Two brass terminals at 750 V DC must be held apart and off an earthed steel panel, in a box whose roof nears 100 °C, 2,000 sets a year. Each is a bar 8 mm wide, 23 mm long and 12 mm high, lying upright along the panel, with a 5.5 mm wire bore right through its length, 4 mm above its base, and two M4 × 12 clamp screws with 8 mm heads, 10.5 mm apart, worked from the front; the bars' centres are 21 mm apart. Fix the holder with two M3 × 10 screws 10 mm apart on its centreline, one above the other; a lid lies 72 mm in front of the panel.

Steatite keeps its shape and insulation at this heat. It can be dry pressed only if every opening is reached from front or back, and that rules the design.

The body is 36 × 30 × 39 mm. From the front, two windows 8.4 mm wide admit the clamp screws. From the back, slots at top and bottom open up the wire bores. Where they meet, each makes a channel into which a bar slides from above until it rests on a step. The window is 19 mm long and the two screw heads span 18.5 mm, so once fitted the screws keep the bar in place.

The bars lie 14 mm in front of the panel, which is the air gap to earth through the slots. The fixing screws sit at the bottom of 7.6 mm wells on a 5 mm web, so the ceramic there is only compressed, and 2.5 mm walls part wells from windows.

The part in FreeCAD (millimetres):

```python
"""Power block, drawn lying on its back: the panel is the plane z = 0, the front faces +Z and the top +Y."""

import FreeCAD as App
import Part
from FreeCAD import Vector

CLEAR = {3: 3.4, 4: 4.5, 5: 5.5}  # clearance holes, ISO 273
BLOCK_PLAY = 0.4
BLOCK_WEB = 5
BLOCK_WELL = 7.6
BLOCK_SCREW_PITCH = 10


class POWER:  # for 1.5 to 10 mm2
    size = (36, 30, 39)
    pitch = 21
    floor = 14
    window = 19
    bar = (8, 23, 12)
    bore_z = 4


b = POWER

wide, long, high = [size + BLOCK_PLAY for size in b.bar]

body = Part.makeBox(*b.size, Vector(-b.size[0] / 2, -b.size[1] / 2, 0))
corners = [e for e in body.Edges if abs(e.CenterOfMass.z - b.size[2] / 2) < 0.01]
body = body.makeFillet(2, corners)
rim = [e for e in body.Edges if e.CenterOfMass.z > b.size[2] - 0.01]
body = body.makeChamfer(0.5, rim)

cuts = []
for x in (-b.pitch / 2, b.pitch / 2):
    left = x - wide / 2
    cuts.append(Part.makeBox(wide, b.window, b.size[2], Vector(left, -b.window / 2, b.floor)))
    cuts.append(Part.makeBox(wide, 2 * long, high, Vector(left, -long / 2, b.floor)))
    for y in (-b.window, b.window):
        cuts.append(Part.makeBox(wide, b.window, b.floor + b.bore_z + wide / 2,
                                 Vector(left, y - b.window / 2, 0)))
for y in (-BLOCK_SCREW_PITCH / 2, BLOCK_SCREW_PITCH / 2):
    cuts.append(Part.makeCylinder(CLEAR[3] / 2, b.size[2] + 1, Vector(0, y, -1)))
    cuts.append(Part.makeCylinder(BLOCK_WELL / 2, b.size[2] - BLOCK_WEB + 1, Vector(0, y, BLOCK_WEB)))

for tool in cuts:
    body = body.cut(tool)

result = body.removeSplitter()
Part.show(result)
```
